A hydraulic motor stands on top of a slurry pump, and this piece joins their two shafts end to end. The datum is the top of a collar on the pump's shaft, up positive.

- Pump shaft: 24.98 mm, ends at 35 mm; key 8 × 7, 32 mm long, from 1.5 to 33.5.
- Motor shaft: 24.98 mm, from 37 mm up to a shoulder at 71.7; key 8 × 7, 32 mm long, from 38.4 to 70.4. Both keys point the same way.
- The fixed bore around it is 54 mm.
- Torque 64 N·m at most, 2,300 rpm, one way.
- The two housings centre on turned pilots, so the shafts may be a few hundredths of a millimetre out of line.
- The motor must lift straight off for service.
- Dry, enclosed space; 40 a year.

The pilots already line the shafts up well, so a rigid sleeve will do. A jaw coupling with a rubber spider would forgive more, but two hubs and a spider don't fit in 71 mm alongside full-length keys.

The bore is 25.1 mm, a play of 0.12 mm on each shaft. That takes up the small run-out and lets the motor lift off by hand. One keyway, 8 mm wide, is broached right through and serves both keys, so they are in line by nature.

Torque puts 64 / 0.0125 = 5.1 kN on a key. Over 24 mm of straight flank and 3 mm of height that is 71 MPa, which C45 bears well. The outside is 42 mm, which leaves 5.2 mm of wall over the keyway and 6 mm of air to the fixed bore. At 71.4 mm long, the sleeve rests on the pump's collar and stays 0.3 mm below the motor's shoulder, so it can't push thrust into the motor.

The part in FreeCAD (millimetres):

```python
"""Muff coupling. Couples the motor's shaft to the pump's. z points up, and the top of the pump shaft's collar lies at z = 45."""

import FreeCAD as App
import Part
from FreeCAD import Vector

T25 = 25.4
KEY_25 = (8, 7, 4)
BARREL_TOP = 105
ADAPTER_TOP = BARREL_TOP + T25
PUMP_BEARINGS, PUMP_COLLAR = (-14, 26), (36, 3)  # undersides of the radial and the thrust bearing; diameter and height of the collar that the rotor hangs by


def rims(shape, radius):
    """The circular edges of this radius."""
    return [e for e in shape.Edges if isinstance(e.Curve, Part.Circle) and abs(e.Curve.Radius - radius) < 1e-4]


BEARINGS = {6204: (20, 47, 14, 28.6), 6206: (30, 62, 16, 40.3), 7206: (30, 62, 16, 42.6), 2205: (25, 52, 18, 32), 2207: (35, 72, 28, 42)}  # bore, outside, width, inner ring


def keyway(bore, key):
    """The groove in a hub, as a face; it points along x."""
    top, side = bore / 2 + key[1] - key[2] + 0.3, key[0] / 2 + 0.01
    corners = [(0, -side), (top, -side), (top, side), (0, side), (0, -side)]
    return Part.Face(Part.makePolygon([Vector(x, y, 0) for x, y in corners]))


MUFF_BORE = 25
UPPER_TOP = PUMP_BEARINGS[1] + BEARINGS[6206][2]
MUFF_LOW = UPPER_TOP + PUMP_COLLAR[1]
MUFF_TOP = ADAPTER_TOP - 14
MUFF_R = MUFF_BORE / 2 + 0.05  # its play takes up the two pilots' run-out
MUFF_OUTER_R = 21

base, height = Vector(0, 0, MUFF_LOW), MUFF_TOP - MUFF_LOW
muff = Part.makeCylinder(MUFF_OUTER_R, height, base).cut(Part.makeCylinder(MUFF_R, height, base))
muff = muff.makeChamfer(1, rims(muff, MUFF_OUTER_R))
muff = muff.makeChamfer(0.5, rims(muff, MUFF_R))
muff = muff.cut(keyway(MUFF_BORE, KEY_25).extrude(Vector(0, 0, ADAPTER_TOP)))

result = muff
Part.show(result)
```
